A winch's rope winds on this barrel, which joins two flanges and a gear into one drum. Measure x from the far flange's rope face toward the gear.

- The other flange's rope face is at x 43.5. Each flange has a collar, 33 mm inside and 38 mm outside, reaching 6.5 mm in from its rope face. Rope lies on the collars too.
- The gear has a 30 mm bore and sits from x 55.5 to 63.5. The bore has a 3.5 mm bevel at the gear's outer face, for a weld to the barrel.
- Two bronze bushes, 22.276 mm outside (sold 0.051 mm over 22.225 mm, for a press fit) and 19.05 mm long, sit at x −15.8 to 3.3 and 46.7 to 65.8. They run on a fixed axle.
- Fixed faces at x −16.1 and 66.1 limit the length.
- Load: 4,450 N from the rope, anywhere between the flanges, and 95 Nm to the gear.
- All three neighbours must stay fast and true for life. We need 3,000 a year.

Everything here is round and on one axis, so the barrel is turned from thick S355 tube, which also welds well.

The middle is 38 mm, flush with the collars, so the rope has one even floor. It is 30.5 mm long: its two shoulders stop the collars and so set the 43.5 mm between flanges. Outside them, 32.8 mm spigots centre the collars with 0.2 mm play. The shoulders have 1.5 mm bevels for the welds.

The gear's seat is 29.9 mm with a shoulder at x 55.5, which sets the gear's place along the axis. A weld in the gear's bevel holds it there. The seat is the thinnest section, with a 3.8 mm wall, and 95 Nm gives only 26 MPa of shear there.

One 22.225 mm bore runs right through for both bushes, so they line up. The barrel is 79.6 mm long. It is 1.3 mm clear of the fixed faces when centred, and 1 mm when a bush touches one. The bushes stand out by 1 mm and take the end thrust.

The part in CadQuery (millimetres):

```python
"""Drum barrel. z runs along the axis toward the gear; the brief's x is z + 25.5."""

import cadquery as cq

IN = 25.4
GEAR_X = 30
GEAR_BORE = 30
BUSH_D = 7 / 8 * IN
FAR_X, NEAR_X = -25.5, 18  # the flanges' rope faces
FLANGE_T = 2.5
BARREL_D = 38
BARREL_X, BARREL_END_X, COLLAR_L, WELD_BEVEL = -40.3, 39.3, 6.5, 1.5
SPIGOT_D = BARREL_D - 2 * FLANGE_T


def turned(*points):
    """A solid of revolution about z through (radius, z) corners."""
    return cq.Workplane("XZ").polyline(points).close().revolve(360, (0, 0, 0), (0, 1, 0))


def barrel_profile():
    """Spigots for the two collars, bevelled for their welds, and a seat for the gear."""
    far, near = FAR_X + COLLAR_L, NEAR_X - COLLAR_L
    spigot, barrel, seat = SPIGOT_D / 2 - 0.1, BARREL_D / 2, GEAR_BORE / 2 - 0.05
    return [(spigot - 0.5, BARREL_X), (spigot, BARREL_X + 0.5), (spigot, far), (barrel - WELD_BEVEL, far), (barrel, far + WELD_BEVEL),
            (barrel, near - WELD_BEVEL), (barrel - WELD_BEVEL, near), (spigot, near), (spigot, GEAR_X),
            (seat, GEAR_X), (seat, BARREL_END_X - 0.5), (seat - 0.5, BARREL_END_X)]


result = turned((BUSH_D / 2, BARREL_X), *barrel_profile(), (BUSH_D / 2, BARREL_END_X))
```
